When a stone lifts the lower run of a robot's track, the rubber drive lugs, 40 mm apart and about 15 mm wide, would strike a 16 mm tensioning rod and its two holders, and this piece gives them something to slide on. The holders' facing ends are 311 mm apart, each holder is 36 mm long, and their flat undersides lie 11 mm below the rod's axis; the rod ends inside one holder and runs on past the other. An aluminium side plate carries the holders, its face 11 mm beside the axis. The lugs' tips normally pass 20 mm below the axis, and one may press with about 500 N. Mud and water get everywhere, the piece must stay put without touching the track in normal running, and six are needed a year.

Rubber lugs need a smooth, slippery sole with no edge to catch. The sole lies 18.5 mm below the rod's axis, 1.5 mm above the lugs. It is 18 mm wide and 411 mm long, so it passes under both holders, and each end ramps up 5.4 mm over 24 mm.

Five ears with 16.2 mm bores are threaded on the rod. Four stand between the holders, so the skid cannot creep. Its flat back lies against the holders' undersides and cannot roll, and no screws are needed.

The row of four has 1.5 mm to spare at each end. With 0.1 mm it could jam, since its 308 mm of sintered nylon may come out 0.9 mm too long, and grows about 0.5 mm more than the aluminium plate when it warms by 20 °C. All the ears are 21 mm across, which leaves 0.5 mm to the side plate; at 22 mm they would touch it. Their bores are drilled out to size after sintering.

The middle ears shorten the span to 84 mm. A 500 N lug there gives about 500 × 84 / 8 = 5.3 N m, or 32 MPa in the 7.4 mm strip. Printed nylon takes that, though not with much to spare.

The ends are held up too. If one reached 32 mm past its holder unsupported, 500 N halfway along its ramp would give 500 × 20 = 10 N m, or 61 MPa, where sintered nylon breaks at about 48. So where the rod stops, the sole ends level with the holder, and its ramp lies on it. The other end reaches 28 mm past its holder to cover the rod, and the fifth ear, flush with its tip, bears on the rod. That leaves 14 mm free, where 500 N gives at most 500 × 14 / 4 = 1.8 N m, or about 13 MPa.

PA12 slides well and does not rust. Sintering makes strip and closed ears in one piece, with no mould to pay for.

The part in OpenSCAD (millimetres):

```openscad
// Rod skid. Threaded on the rod between its two holders and just past the second, and lies on both. The rod's axis is x = y = 0, and the holders' middles are at z = 150 and 497.

$fn = 96;

LUG_HIGH = 12;
WHEEL_R = 150;
PIN_D = 16;
ROD_Y = 118;
ROD_SINK = 11;
LUG_XS = [150, 497];
LUG_HALF = 18;
SKID_SOLE = WHEEL_R - LUG_HIGH - 1.5 - ROD_Y;  // the drive lugs' tips run 1.5 off the sole
SKID_HALF = 9;
SKID_RAMP = 24;
SKID_EAR = 14;
SKID_PLAY = 0.2;
END_PLAY = 1.5;  // between outer ears and holders: sintered nylon varies in length, and outgrows the aluminium plate
SOLE_R = 40;  // rounds the sole into its ramps
eps = 0.01;

function arc(centre, r, from, to, steps = 8) =
    [for (k = [0:steps]) let (a = from + (to - from) * k / steps) centre + r * [cos(a), sin(a)]];

// Side view of the ramped sole: x toward the track, y along the rod.
module sole(start, end, back) {
    slope = atan2(SKID_SOLE - back - 2, SKID_RAMP);
    inset = SKID_RAMP + SOLE_R * tan(slope / 2);
    polygon(concat(
        [[back, start], [back + 2, start]],
        arc([SKID_SOLE - SOLE_R, start + inset], SOLE_R, -slope, 0),
        arc([SKID_SOLE - SOLE_R, end - inset], SOLE_R, 0, slope),
        [[back + 2, end], [back, end]]
    ));
}

// Shields the lower tensioner: when a stone lifts the track, its drive lugs slide on this ramped sole. z runs along the rod, and x toward the track.
module skid(start, end, bore, ears) {
    back = ROD_SINK + SKID_PLAY / 2;
    difference() {
        union() {
            rotate([90, 0, 0])
                linear_extrude(2 * SKID_HALF, center = true)
                    sole(start, end, back);
            for (z = ears)
                translate([0, 0, z])
                    linear_extrude(SKID_EAR) {
                        circle(d = bore + 5);
                        translate([0, -SKID_HALF])
                            square([back + 1, 2 * SKID_HALF]);  // 0.5 clear of the side plate
                    }
        }
        // drilled to size after sintering
        translate([0, 0, start - eps])
            cylinder(d = bore + SKID_PLAY, h = end - start + 2 * eps);
    }
}

first = LUG_XS[0] + LUG_HALF + END_PLAY;
last = LUG_XS[1] - LUG_HALF - END_PLAY - SKID_EAR;
tip = LUG_XS[1] + 46;  // a fifth ear holds it up on the rod; the other end lies on its holder

skid(LUG_XS[0] - LUG_HALF, tip, PIN_D,
     concat([for (k = [0:3]) first + (last - first) * k / 3], [tip - SKID_EAR]));
```
